A spraying drone's frame has a long member on each side, joining a front and a rear arm hinge. The front hinge sits higher than the rear one. Design this member. Datum: the middle of its outer face.

- Hinge flanges bolt to the outer face 196 mm ahead and 44.5 mm up, and 196 mm behind and 44.5 mm down. Each has four 11 mm shear sleeves on an upright 38 mm square.
- Behind each flange, a nut plate 54 mm square and 10 mm thick lies inside the member.
- Two 8 mm power leads run through it side by side, past the nut plates, with two 4 mm leads above them.
- A clip for the folded arms takes four M5 screws at ±22 mm along and ±16 mm up.
- The hinges' corner webs begin 234 mm from the middle; hoses pass 31 mm inboard of the outer face.
- Each hinge puts in up to 380 N·m of upward bending.
- Wet with spray chemicals; no welding.
- 4,000 a year.

The member must be hollow for the leads and flat for the flanges, so I saw it from 6061-T6 box tube, 70 × 30 mm with 2 mm walls. The width comes from what lies inside: 26 mm less the 10 mm nut plate leaves 16 mm, just two 8 mm leads.

The flanges differ by 89 mm in height over 392 mm, so the tube slopes at 12.8°. I cut its ends upright at ±228 mm, which leaves 6 mm to the hinges' webs. The sleeve squares stay upright too, turned against the tube.

Through the sleeve holes the section modulus is roughly 5,400 mm³, so 380 N·m gives about 70 MPa, far below yield. Each sleeve carries 380 / (4 × 0.0269) = 3.5 kN, or 160 MPa on 11 × 2 mm of wall.

The 11 mm holes are drilled through both walls in a jig. Four 7 mm holes in the middle take rivet nuts for the clip. Anodising covers the tube against the spray.

The model, in FreeCAD:

```python
"""Side rail. It is drawn level along y, front end at -y, about the tube's centre, 15 mm inboard of the outer face's middle; fitted, it slopes 12.8 degrees, front end up."""

import math

import FreeCAD as App
import Part
from FreeCAD import Vector

BOTH = (1, -1)


def sin(degrees):
    return math.sin(math.radians(degrees))


def cos(degrees):
    return math.cos(math.radians(degrees))


def corners(u, v, at=(0, 0)):
    return [(at[0] + a * u, at[1] + b * v) for a in BOTH for b in BOTH]


ARM_Z = {-1: 703, 1: 614}  # front, rear
RAIL_W = 30
RAIL_END = 228
BOX_H, BOX_WALL = 70, 2
RAIL_BOLTS_Y = 196
BOLT_SQUARE = 19
DOWEL_D = 11
CLIP_SCREWS = corners(22, 16)
X = Vector(1, 0, 0)


def hole(y, z, d):
    """A drill along x, right through the rail."""
    return Part.makeCylinder(d / 2, RAIL_W + 2, Vector(-RAIL_W / 2 - 1, y, z), X)


ARM_STEP = ARM_Z[-1] - ARM_Z[1]
RAIL_SLOPE = math.degrees(math.atan2(ARM_STEP, 2 * RAIL_BOLTS_Y))
RIVET_NUT_D = 7


def rounded_bar(w, h, r, half):
    """A bar along y, centred on the origin, with its long edges rounded."""
    bar = Part.makeBox(w, 2 * half, h, Vector(-w / 2, -half, -h / 2))
    return bar.makeFillet(r, [e for e in bar.Edges if e.BoundBox.YLength > half])


def box_tube(w, half):
    outside = rounded_bar(w, BOX_H, BOX_WALL + 0.5, half)
    inside = rounded_bar(w - 2 * BOX_WALL, BOX_H - 2 * BOX_WALL, 0.5, half)
    return outside.cut(inside)


def on_rail(y, z):
    """A place of the side view, from the rail's middle, along and across the sloping rail."""
    return y * cos(RAIL_SLOPE) - z * sin(RAIL_SLOPE), y * sin(RAIL_SLOPE) + z * cos(RAIL_SLOPE)


RAIL_HALF = RAIL_END / cos(RAIL_SLOPE)
RAIL_HOLES = [*(hole(*on_rail(y, z), DOWEL_D) for end in BOTH for y, z in corners(BOLT_SQUARE, BOLT_SQUARE, (end * RAIL_BOLTS_Y, -end * ARM_STEP / 2))),
              *(hole(*on_rail(y, z), RIVET_NUT_D) for y, z in CLIP_SCREWS)]


def make_side_rail():
    rail = box_tube(RAIL_W, RAIL_HALF + 20)
    upright = Part.makeBox(40, 2 * RAIL_END, 240, Vector(-20, -RAIL_END, -120))
    rail = rail.common(upright.rotated(Vector(0, 0, 0), X, RAIL_SLOPE))  # ends cut upright
    return rail.cut(RAIL_HOLES)


result = make_side_rail()
Part.show(result)
```
